- 4,000 covers a year are needed for the bearing end of a small two-jaw gripper, to keep hands and coarse dirt away from the moving link. Fitted last, removed by hand without tools.
- Datum: centre of the rim, Z up. Below it a plastic ring (the band), 3.8 mm high and seated on the metal body, continues the outline, about 33.3 x 18.9 mm, narrow sides crowned. In the middle of each narrow side it has a tab, 4.7 mm wide, which stands 2.8 mm above the rim to shut the foot of the jaw's opening.
- Inside stand four posts, X ±6 to ±14.5, Y ±4.15 to ±8, up to Z 13.2. A link between them reaches Y ±5.4 and rises to Z 11.6.
- Two jaws, 4 mm thick, pivot at X ±11, Z 9.2. They swing 4.5° inward and 20° outward from upright. Round each pivot a jaw has a shield of 8.2 mm radius.
- The customer's lowest finger screws lie 11 mm above the pivots.
- To hold on to: ledges in the ring's long walls, 1.6 mm below the rim, X ±5, recessed from Y ±8.1 to ±8.8.
- Oil mist, 5 to 60 °C.

The cover carries no jaw load, so a moulded PA6 shell with 1.2 mm walls is enough, and snaps save screws.

The jaws need slots through roof and narrow sides. These are 4.9 mm wide at the rim and taper to 4.5 mm at the roof with the draft, which still clears the 4 mm jaws. At the rim they leave 0.1 mm on each side of the ring's tabs. They end 7.2 mm from the centre in the roof, where the jaw's round shield keeps them shut. Below, the slot's end is bevelled to clear that shield.

Only the space between the posts is free for hooks. Four, each 0.9 mm wide and 2 mm thick, reach 3.6 mm below the rim as the ends of ribs on the long walls. Their 0.6 mm barbs have a back 30° off square, so the cap lets go at an estimated 30 N pull. The barbs face outward and need a slide on each side of the mould. The roof is crowned both ways, 18 mm above the rim.

CAD program (CadQuery, mm):

```python
"""Cap."""

from math import radians, sqrt, tan
import cadquery as cq

WIDTH = 33.4
THICK = 19
CROWN_R = 50  # of the narrow sides
EDGE_R = 0.7
DRAFT = 0.6  # on moulded walls
ROOT_FILLET = 0.3  # inside the mouldings
POST_Y1 = 8
BAND_H = 3.8
BAND_PLAY = 0.1
LEDGE_Z = 2.2
CAP_H = 18
CAP_WALL, CAP_INNER_R = 1.2, 0.4
ROOF_RX, ROOF_RY = 50, 33
BLEND_R = {0: 7.5, 2.5: 6.7, 5: 4.8, 7.5: 2.8, 10: 1.2}  # roof into narrow side, by distance from the middle plane
JAW_SLOT_W, JAW_SLOT_X = 4.9, 7.2  # wider at the rim, so that the draft leaves 4.5 in the roof
JAW_SLOT_BEVEL_Z = 17  # below this the slot's end is bevelled to clear the jaw's shield
HOOK_PITCH, HOOK_W, HOOK_T, HOOK_L = 7, 0.9, 2, 3.6  # four snap hooks, each the end of a rib
BARB_H, BARB_LAND = 0.6, 0.4
BARB_BACK = 30  # degrees off square: the cap lets go at a pull of about 30 N
SIDES = (1, -1)
TAPER = tan(radians(DRAFT))


def side_x(y, inset=0):
    """Where the crowned narrow side lies at y."""
    return WIDTH / 2 - CROWN_R + sqrt((CROWN_R - inset) ** 2 - y**2)


def drafted(width, height, z=0):
    """A sketch of a drafted outline that stands on z."""
    return cq.Sketch().push([(0, z + height / 2)]).trapezoid(width, height, 90 - DRAFT).reset()


def cap_form(wall=0):
    """The cap's outer form, whose sides carry on the band's, or, with a wall, the room inside it."""
    sections = []
    for y in sorted({side * y for y in BLEND_R for side in SIDES}):
        crown = CAP_H - ROOF_RY + sqrt(ROOF_RY**2 - y**2)
        section = (
            drafted(2 * side_x(y, wall), 2 * CAP_H, -BAND_H)
            .push([(0, crown - ROOF_RX)])
            .circle(ROOF_RX - wall, mode="i")
            .reset()
            .vertices(">Y")
            .fillet(max(BLEND_R[abs(y)] - wall, CAP_INNER_R))
            .reset()
        )
        plane = cq.Plane.named("XZ", origin=(0, -y, 0))
        sections.append(section.wires().val().moved(plane.location))
    between_wide_sides = (
        cq.Workplane("YZ")
        .placeSketch(drafted(THICK - 2 * (BAND_H * TAPER + wall), 2 * CAP_H))
        .extrude(WIDTH, both=True)
    )
    return (
        cq.Workplane(obj=cq.Solid.makeLoft(sections))
        .intersect(between_wide_sides)
        .faces("<Y or >Y")
        .edges("not <Z")
        .fillet(CAP_INNER_R if wall else EDGE_R)
    )


def jaw_slots():
    bevel = 2 * CAP_WALL
    half = [(JAW_SLOT_X - bevel, 0), (JAW_SLOT_X - bevel, JAW_SLOT_BEVEL_Z - bevel), (JAW_SLOT_X, JAW_SLOT_BEVEL_Z), (JAW_SLOT_X, CAP_H)]
    middle = (
        cq.Workplane("XZ")
        .polyline(half + [(-x, z) for x, z in reversed(half)])
        .close()
        .extrude(THICK, both=True)
    )
    return (
        cq.Workplane("YZ")
        .placeSketch(drafted(JAW_SLOT_W, CAP_H))
        .extrude(WIDTH, both=True)
        .cut(middle)
    )


def ribs():
    """They run up the inside of the wide walls, between the posts, and carry the hooks."""
    depth = THICK / 2 - CAP_WALL / 2 - (POST_Y1 - HOOK_T)
    growth = 2 * CAP_H * TAPER
    return (
        cq.Workplane("XY", origin=(HOOK_PITCH / 2, POST_Y1 - HOOK_T + depth / 2, 0))
        .rect(HOOK_W, depth)
        .workplane(offset=CAP_H)
        .rect(HOOK_W + growth, depth + growth)
        .loft()
        .mirror("YZ", union=True)
        .mirror("XZ", union=True)
    )


def hooks():
    """Below the rim, with barbs that face outward. The band's long walls spring over them, and its ledges catch."""
    slope = tan(radians(BARB_BACK))
    back, root = POST_Y1 - HOOK_T, LEDGE_Z - BAND_H + BAND_PLAY * slope
    crest = root - BARB_H * slope
    return (
        cq.Workplane("YZ", origin=((HOOK_PITCH - HOOK_W) / 2, 0, 0))
        .polyline([(back, 0), (back, -HOOK_L), (POST_Y1, -HOOK_L), (POST_Y1 + BARB_H, crest - BARB_LAND),
                   (POST_Y1 + BARB_H, crest), (POST_Y1, root), (POST_Y1, 0)])
        .close()
        .extrude(HOOK_W)
        .mirror("YZ", union=True)
        .mirror("XZ", union=True)
    )


def is_rib_root(edge):
    """Whether the edge is one where a rib meets the wide wall or the roof."""
    c = edge.Center()
    at_rib = abs(abs(c.x) - HOOK_PITCH / 2) < HOOK_W and c.z > ROOT_FILLET
    return at_rib and (abs(c.y) > POST_Y1 - HOOK_T or c.z > CAP_H / 2)


def cap_room():
    return cap_form(CAP_WALL).cut(ribs()).edges().filter(is_rib_root).fillet(ROOT_FILLET)


result = cap_form().cut(cap_room()).cut(jaw_slots()).union(hooks())
```
